Index and middle finger of a prosthetic hand share this part, 50 a year. It is the stiff body of a finger that moves only at the knuckle. From the knuckle's axis (z along the finger, x toward the palm, y toward the little finger) a metal blade enters it: 3 mm thick, from y −4.5 to −1.5, 9 wide up to z 24 and narrowing to x −1.6 to 3.6 at its end, z 54.1. Two Ø2 pins, 16 long, cross the blade at x 1, z 46.5 and 51.5. The knuckle's fixed cover is a barrel of 18.5 mm radius, which the finger sweeps round. A rubber sleeve, 16.2 × 15.2 mm inside at its end, covers the root up to z 42, and a soft pad is moulded on the gripping side. The next finger is 19.5 mm away. The tip should lie 80 to 95 mm out and meet the thumb. A clutch limits the knuckle to 2.2 N m.

The finger can't bend, so its curve is built in: beyond the sleeve it leans forward by up to 52°, and its tip ends near x 35, z 84, facing the thumb. Such a shape with a blind pocket is printed in PA12 powder and dyed; the pin holes are reamed, and a tight pocket is filed.

The pocket gives the blade 0.1 mm on each face and 0.15 mm at the edges. Powder printing can miss a size by 0.3 mm, so the 3.2 mm slot may come out too narrow for the blade: try a blade in every pocket, and file the pocket where it binds, before the pin holes are reamed. At 2.2 N m the tip sees 24 N. Its lever to the pins is 45 mm, so with the pins 5 mm apart each would carry about 220 N even without the pocket's help. On 2 × 12.8 mm of nylon that is 9 MPa.

The root starts 19 mm from the axis, clear of the knuckle. It is 0.25 mm larger all round than the sleeve's inside, so the rubber grips it. Past the sleeve the body is about 16.4 mm wide, which leaves 3 mm to the next finger. The gripping side is cut back for the pad.

The model, in build123d:

```python
"""Long finger."""

import math
from collections import namedtuple
from functools import cache
from build123d import *

CUT = Mode.SUBTRACT
Y = Vector(0, 1, 0)
Bore = namedtuple("Bore", "kind d at along depth blind sink", defaults=(False, 0))  # kind: drill, ream or tap
PITCH = {1.6: 0.35, 2: 0.4, 2.5: 0.45, 3: 0.5, 4: 0.7, 5: 0.8, 6: 1, 10: 1}
STRETCH = 0.25  # of silicone over what it grips


def polar(r, angle, z=0):
    return Vector(r * math.cos(math.radians(angle)), r * math.sin(math.radians(angle)), z)


CORE_T = 3
CORE_OFFSET = 3
KNUCKLE_R = 18.5
SKIN = 1.2
SLEEVE_L = {"long": 42, "ring": 42, "little": 33}
TIP_SCALE = {"long": 1, "ring": 0.8, "little": 0.68}
TIP_ROWS = [(-1, 0, 0, 8.7, 8.2), (5, 1.2, 14, 8.8, 8.2), (11, 4, 32, 8.3, 7.8), (18, 9, 40, 7, 7.4), (26, 16, 44, 6.6, 7.1), (33, 24, 50, 5.4, 6.6),
            (38, 30, 52, 4.6, 5.8), (40.5, 33.2, 52, 3.3, 4.2), (41.7, 34.7, 52, 1.2, 1.6)]  # z past the sleeve, x, lean, half depth, half width
FINGER_PINS = (4.5, 9.5)


def figure(points, plane=Plane.XY):
    """A face through (u, v) or (u, v, corner radius)."""
    spots, ends = [Vector(*p[:2]) for p in points], []
    for k, p in enumerate(spots):
        a, b = (spots[k - 1] - p).normalized(), (spots[(k + 1) % len(spots)] - p).normalized()
        r, half = points[k][2] if len(points[k]) > 2 else 0, math.radians(a.get_angle(b)) / 2
        leg = r / math.tan(half)
        ends.append((p + a * leg, p + (a + b).normalized() * (r / math.sin(half) - r), p + b * leg) if r else (p,))
    edges = []
    for here, there in zip(ends, ends[1:] + ends[:1]):
        if len(here) > 1:
            edges.append(Edge.make_three_point_arc(*here))
        if (there[0] - here[-1]).length > 1e-6:
            edges.append(Edge.make_line(here[-1], there[0]))
    return plane * Face(Wire(edges))


def across(points, y0, y1):
    """An outline in (x, z), from y0 to y1."""
    return Solid.extrude(figure(points, Plane.XZ.offset(-y0)), Y * (y1 - y0))


def rod(d, at, along, length):
    return Solid.make_cylinder(d / 2, length, Plane(Vector(at), z_dir=along))


def pilot(bore):
    """Diameter and full depth of the drill that starts a hole."""
    if bore.kind == "tap":
        return round(bore.d - PITCH[bore.d], 2), bore.depth + 2 * PITCH[bore.d] * bore.blind
    if bore.kind == "ream":
        return round(bore.d - 0.2, 1), bore.depth + 0.6 * bore.blind
    return bore.d, bore.depth


def bores(table):
    """Cuts a table of holes into the piece being built."""
    for bore in table:
        (d, deep), r = pilot(bore), bore.d / 2
        mouth = [(bore.sink / 2 + 0.01, -0.01), (r, bore.sink / 2 - r)] if bore.sink else [(r, -0.01)]
        floor = [(d / 2, bore.depth), (d / 2, deep)] * (d < bore.d) + [(0, deep + 0.3 * d)] if bore.blind else [(0, bore.depth)]
        tool = Solid.revolve(figure([(0, -0.01), *mouth, (r, bore.depth), *floor], Plane.XZ), 360, Axis.Z)
        add(Plane(Vector(bore.at), z_dir=bore.along) * tool, mode=CUT)


def hoop(points):
    return Wire([Edge.make_spline(points, periodic=True, parameters=list(range(len(points) + 1)))])


def oval(z, x0, x1, y0, y1, n, mid, count=24):
    """Points round a section: n is 2 for an ellipse, and more for a fuller one."""
    points = []
    for k in range(count):
        p = polar(1, 45 + 360 * k / count)
        p /= (abs(p.X) ** n + abs(p.Y) ** n) ** (1 / n)
        points.append(Vector(mid + p.X * (x1 - mid if p.X > 0 else mid - x0), (y0 + y1) / 2 + p.Y * (y1 - y0) / 2, z))
    return points


def even(rows, count):
    """Rows at even steps, on curves through the given ones that never overshoot them."""
    steps = [math.hypot(b[0] - a[0], max(abs(v - u) for u, v in zip(a[1:5], b[1:5]))) for a, b in zip(rows, rows[1:])]
    rates = [[(v - u) / h for u, v in zip(a, b)] for a, b, h in zip(rows, rows[1:], steps)]
    slopes = [rates[0], *([2 * p * q / (p + q) if p * q > 0 else 0 for p, q in zip(a, b)] for a, b in zip(rates, rates[1:])), rates[-1]]
    out = []
    for i in range(count):
        s, k = i * sum(steps) / (count - 1), 0
        while k < len(steps) - 1 and s > steps[k]:
            s, k = s - steps[k], k + 1
        t, h = s / steps[k], steps[k]
        out.append([(1 + 2 * t) * (1 - t) ** 2 * a + t * (1 - t) ** 2 * h * p + t * t * (3 - 2 * t) * b + t * t * (t - 1) * h * q
                    for a, b, p, q in zip(rows[k], rows[k + 1], slopes[k], slopes[k + 1])])
    return out


def inset(rows, wall, shut=(False, False)):
    """The rows of the room inside a wall; it runs 1 past an end that isn't shut."""
    rows, out = [(*r[:6], r[6] if len(r) > 6 else (r[1] + r[2]) / 2) for r in rows], []
    for k, row in enumerate(rows):
        a, b = rows[max(k - 1, 0)], rows[min(k + 1, len(rows) - 1)]
        flare = [(b[i] - a[i]) / (b[0] - a[0]) * (-1) ** i for i in range(1, 5)]
        shift = wall * math.sin(math.atan(sum(flare) / 4))
        if wall and k in (0, len(rows) - 1) and not shut[k > 0]:
            shift = 1 if k else -1
        out.append((row[0] + shift, *(row[i] + (s * shift - wall * math.hypot(1, s)) * (-1) ** i for i, s in enumerate(flare, 1)), *row[5:]))
    return out


def body(rows, wall=0, shut=(False, False), count=16):
    """A smooth solid along Z, or the room inside it."""
    return Solid.make_loft([hoop(oval(*row)) for row in even(inset(rows, wall, shut), count)])


def phalanx(kind, wall):
    """Inside this wall lies the finger's root."""
    end = SLEEVE_L[kind]
    return body([(13, -12, 9.7, -9.5, 9.5, 2.8, 0), (end - 12, -9.8, 9.6, -9.3, 9.3, 2.5, 0), (end, -9.3, 9.3, -8.8, 8.8, 2.3, 0)], wall, count=6)


def sweep_room():
    return rod(2 * KNUCKLE_R + 1, Y * -20, Y, 40)


def tip_rows(kind):
    return [(SLEEVE_L[kind] + z * TIP_SCALE[kind], x * TIP_SCALE[kind], math.radians(lean), deep, wide) for z, x, lean, deep, wide in TIP_ROWS]


@cache
def finger_body(kind):
    rings = [Pos(x, 0, z) * Rot(0, math.degrees(lean), 0) * hoop(oval(0, -deep, deep, -wide, wide, 2.3, 0, 16)) for z, x, lean, deep, wide in even(tip_rows(kind), 22)]
    with BuildPart() as finger:
        add(Solid.make_loft(rings))
        split(bisect_by=Plane.XY.offset(SLEEVE_L[kind]))
        add(phalanx(kind, SKIN - STRETCH))
        add(sweep_room(), mode=CUT)
    return finger.part


def pad_zone(kind):
    """The gripping side of a fingertip."""
    line = [(x, z) for z, x, *_ in tip_rows(kind)]
    (x, z), (tip_x, tip_z) = line[3], line[-1]
    return across([(x + 12, z - 12), (x - 2.5, z - 1.5, 2), (line[4][0] - 0.8, line[4][1] + 0.8, 20), (tip_x + 4, tip_z + 4), (tip_x + 20, z - 12)], -12, 12)


def finger_holes(kind):
    return [Bore("ream", 2, (1, -9, SLEEVE_L[kind] + z), Y, 18) for z in finger_pins(kind)]


def finger_pins(kind):
    return [z - 3 * (kind == "little") for z in FINGER_PINS]


def core_blade(kind, play=0):
    end = SLEEVE_L[kind] + finger_pins(kind)[1] + 2.6 + play
    return [(-4.5 - play, 0), (4.5 + play, 0), (4.5 + play, 24), (3.6 + play, end, 2), (-1.6 - play, end, 2), (-4.5 - play, 24)]


kind = "long"

y = CORE_OFFSET * (-1 if kind == "long" else 1)
with BuildPart() as finger:
    add(finger_body(kind))
    add(pad_zone(kind), mode=CUT)
    add(across(core_blade(kind, 0.15), y - CORE_T / 2 - 0.1, y + CORE_T / 2 + 0.1), mode=CUT)
    bores(finger_holes(kind))

result = finger.part
```
